Two of these parts, side by side, join the slider of a toggle clamp to its crank.

- They hold two pins 34.03 mm apart. Each pin has a ground seat of 14.24 mm diameter, which starts at a shoulder.
- The slider pin carries on beyond its seat as a bearing raceway of 13.98 mm. The part must pass over it without marking it.
- A roller turns 4.1 mm from the shoulder.
- The slider pin moves on a straight line that passes 34 mm from the crank's axis. The crank pin circles that axis at 31.75 mm.
- A washer of 38.1 mm diameter sits on the crank's axis, in this part's plane.
- Walls allow 13.5 mm round each pin's axis.
- A release plunger, which pushes the slider back from the closed end, reaches into this part's plane and comes to 12.5 mm from the slider pin's axis.
- Load: 15.7 kN in compression on each part, static, and 6 kN at every clamping.
- The pins must not turn or shift in the part.
- Greased, enclosed; 4,000 a year.

The neighbour that shapes the link is the washer. As the crank passes, a straight-sided link 24 mm wide would run about 3 mm into it. I therefore give the link two eyes of 12 mm radius and a waist cut in with 25 mm radii, 15.7 mm wide at its narrowest. The closest gap to the washer is then 0.7 mm, at the crank pin's eye. The release plunger, pressed, stays 0.5 mm from the slider pin's eye.

Thickness is 3.8 mm, ground from 4 mm plate, which leaves 0.3 mm to the roller. The waist carries 15.75 kN / (15.7 × 3.8 mm) = 264 MPa, so C45 hardened to about 47 HRC has ample strength.

Both holes are 14.2 mm, a 0.04 mm press fit on the seats, and they clear the raceway by 0.22 mm. Chamfers of 0.3 mm on both faces lead the pins in and clear the shoulder's root.

A flat profile suits laser cutting. The holes are reamed in one jig, then ground after hardening to hold their distance.

The part in FreeCAD (millimetres):

```python
"""Link."""

from math import asin, cos, sin

import FreeCAD as App
import Part
from FreeCAD import Vector

BREAK = 0.3
SHAFT_Y = 34
PIVOT = 17
BUSH_BORE = PIVOT + 0.03  # it closes by about 0.025 as the bush is pressed in
LINK_BORE, LINK_LEAD = 14.2, BREAK  # it passes over the roller's raceway without touching
PIVOT_D = PIVOT - 0.03
LINK = SHAFT_Y + (BUSH_BORE - PIVOT_D) / 2  # closed, the links stand square to the rod and have taken up the crank bush's play
LINK_R, LINK_T, LINK_WAIST_R = 12, 3.8, 25  # ground from 4 plate; the waist clears the thrust bearings


def lead_in_hole(point, d, depth, lead):
    """A through hole up from point, with a 45 degree lead-in at both mouths."""
    r = d / 2
    bore = Part.makeCylinder(r, depth, point)
    bottom = Part.makeCone(r + lead, r, lead, point)
    top = Part.makeCone(r, r + lead, lead, point + Vector(0, 0, depth - lead))
    return bore.fuse([bottom, top])


def link_outline():
    lean = asin(LINK / 2 / (LINK_R + LINK_WAIST_R))
    x, y = LINK_R * cos(lean), LINK_R * sin(lean)
    waist = (LINK_R + LINK_WAIST_R) * cos(lean) - LINK_WAIST_R
    arcs = [
        Part.Arc(Vector(-x, y, 0), Vector(0, -LINK_R, 0), Vector(x, y, 0)),
        Part.Arc(Vector(x, y, 0), Vector(waist, LINK / 2, 0), Vector(x, LINK - y, 0)),
        Part.Arc(Vector(x, LINK - y, 0), Vector(0, LINK + LINK_R, 0), Vector(-x, LINK - y, 0)),
        Part.Arc(Vector(-x, LINK - y, 0), Vector(-waist, LINK / 2, 0), Vector(-x, y, 0)),
    ]
    return Part.Face(Part.Wire([arc.toShape() for arc in arcs]))


link = link_outline().extrude(Vector(0, 0, LINK_T))
for y in (0, LINK):
    link = link.cut(lead_in_hole(Vector(0, y, 0), LINK_BORE, LINK_T, LINK_LEAD))

result = link.removeSplitter()
Part.show(result)
```
